- Carries a 7-inch touch display that tilts 32° out of an instrument's console, lower edge forward.
- Datum: the tilt axis, at the console's centre. All sizes are with the screen upright.
- Two torque hinges, 1 N m each, have 6 mm knurled shafts on the axis. They come in from both sides and end 84.5 mm from the centre.
- Display: glass 174.4 × 111.4 mm, its back face 8 mm in front of the axis, its centre 50 mm below it. Behind the glass is a body 165 × 103 mm, 9 mm deep.
- Bezel: 183 × 139 mm, 4 mm thick, with a 175 × 112 mm opening for the glass. It is glued to the case's front.
- The display's flat cable leaves to the rear, 15 mm below the axis.
- Console space: side walls at ±97 mm, back wall 20 mm behind the axis, from 28 mm above the axis to 145 mm below.
- Stops on the back wall: upright, the back of the case's lower edge rests on a buffer 8 mm thick, whose top is 122.5 mm below the axis. At 32° the case's back rests on two M4 cap screw heads, 4 mm high, at the axis's height and 70 mm to each side of the centre.
- Load: a 20 N finger push anywhere on the glass.
- 120 a year, for indoor laboratory use.

Two hinge shafts have to line up and hold 1 N m each, which a folded sheet box would do poorly. At 120 a year I mill the case from solid 6061 aluminium and ream both hinge bores in a jig.

The block is 183 × 139 × 20 mm, which leaves 5.5 mm to each console wall. A pocket 168 × 108 mm and 16 mm deep takes the display's body with at least 1.5 mm round it. The glass rests on the rim, which is 3.2 mm wide at the sides and 1.7 mm at top and bottom. A 4 mm floor closes the back.

The hinge bores are 5.98 mm, so the knurled shafts press in. The side wall is 7.5 mm thick there and grips 7 mm of each shaft.

The axis lies 14 mm below the top edge. At 32° the upper rear corner swings to 17.6 mm behind the axis and clears the back wall by 2.4 mm. A 16 mm hole passes the cable.

CAD program (CadQuery, mm):

```python
"""Screen case, upright: x to the right, z up, its front toward -y. The tilt axis runs along x at y = -338, z = 247."""

import cadquery as cq

SCREEN_PIVOT = (-338, 247)
SCREEN_W, SCREEN_H, SCREEN_TOP, SCREEN_Y, BEZEL_T, CASE_T = 183, 139, 261, -350, 4, 20
GLASS = (175, 112)
GLASS_Z = 197
HINGE_BORE = 5.98
SCREEN_CABLE_Z = 232


def facing(y):
    """A workplane seen from the front: x across, z up, extruding toward the front."""
    return cq.Workplane("XZ", origin=(0, y, 0))


def profile(x):
    """A workplane seen from the right: y across, z up, extruding toward the right."""
    return cq.Workplane("YZ", origin=(x, 0, 0))


face = SCREEN_Y + BEZEL_T
case = (
    facing(face + CASE_T)
    .center(0, SCREEN_TOP - SCREEN_H / 2)
    .rect(SCREEN_W, SCREEN_H)
    .extrude(CASE_T)
    .edges("|Y")
    .fillet(2)
)
cable_hole = facing(face + CASE_T).center(0, SCREEN_CABLE_Z).circle(8).extrude(CASE_T)
pocket = (
    facing(face)
    .center(0, GLASS_Z)
    .rect(GLASS[0] - 7, GLASS[1] - 4)
    .extrude(4 - CASE_T)
    .edges("|Y")
    .fillet(6.5)
)
case = case.cut(cable_hole).cut(pocket)

for x in (-SCREEN_W / 2, SCREEN_W / 2 - 13):
    # reamed for the hinges' knurled shafts
    case = case.cut(profile(x).center(*SCREEN_PIVOT).circle(HINGE_BORE / 2).extrude(13))

result = case
```
